Fuses, plugs and a 35 W computer sit in the top of a driverless truck's cabinet, and a technician must reach them from behind. This part closes that opening and lets the heat out. The datum is the centre line at the upper edge of the frame's rear plate. That plate has M5 threads 14 mm below the datum, and the sheet hood has M5 threads 141 mm above it, all 200 mm either side. The hood is 560 mm wide at the datum and narrows evenly to 502 mm at its top, 155 mm up, where its outer corners are rounded to 11.9 mm. Other covers reach up to 48 mm below the datum. Frame and hood are painted before they meet. Indoor air, no spray; 300 a year.

It is a cover that comes off for service and carries no load, so a flat 1.9 mm DC01 sheet, laser cut and painted, is enough. With no bends, it lies on the rear plate and the hood's edge alike.

The outline follows the hood's shoulders and rounded corners. Below, it overlaps the rear plate by 28 mm, enough for the lower screws, and stays 20 mm clear of the covers beneath.

Only four screws hold it. Their holes are 6.6 mm for M5, because frame and hood are separate painted weldments and their threads will not line up exactly.

Heat leaves through 20 slots, each 56 × 5 mm, about 5500 mm² in all. They are spread across the middle of the panel. At 5 mm high they keep fingers out, and 9 mm of sheet between the rows keeps the panel stiff. The laser cuts them in the same run.

CAD program (build123d, mm):

```python
"""Cabinet back. The service panel: fuses, plugs and board lie behind it.

y is the height above the floor; the datum, the rear plate's upper edge, lies at y = 640.
"""

from build123d import *

SIDES = (-1, 1)  # left, right
SKIN = 1.9
CLEAR = {3: 3.4, 4: 4.5, 5: 5.5, 6: 6.6, 8: 9, 10: 11}  # ISO 273 medium
CABINET_X = 280
SHOULDER_Z = 640
CABINET_TOP = 795
CABINET_TOP_X = 251
CABINET_R = 10
BACK_SCREWS, HOOD_SCREWS = [[(s * 200, z) for s in SIDES] for z in (626, 781)]


def outline(*corners):
    """A polygon; a corner (u, v, r) is rounded to r."""
    with BuildSketch() as shape:
        Polygon(*[corner[:2] for corner in corners], align=None)
        for u, v, radius in (corner for corner in corners if len(corner) > 2):
            fillet(shape.vertices().sort_by_distance((u, v, 0))[0], radius)
    return shape.sketch


def both_halves(half):
    """The corners of a symmetric outline, from those of its right half."""
    return [*half, *[(-u, *rest) for u, *rest in reversed(half)]]


SHOULDERS = [(CABINET_X, SHOULDER_Z), (CABINET_TOP_X, CABINET_TOP, CABINET_R + SKIN)]

with BuildPart() as back:
    with BuildSketch():
        add(outline(*both_halves([(CABINET_X, BACK_SCREWS[0][1] - 14, 3), *SHOULDERS])))
        with Locations((0, 720)):
            with GridLocations(70, 14, 5, 4):
                SlotOverall(56, 5, mode=Mode.SUBTRACT)  # vents
    extrude(amount=SKIN)
    with Locations(*BACK_SCREWS, *HOOD_SCREWS):
        Hole(CLEAR[6] / 2)

result = back.part
```
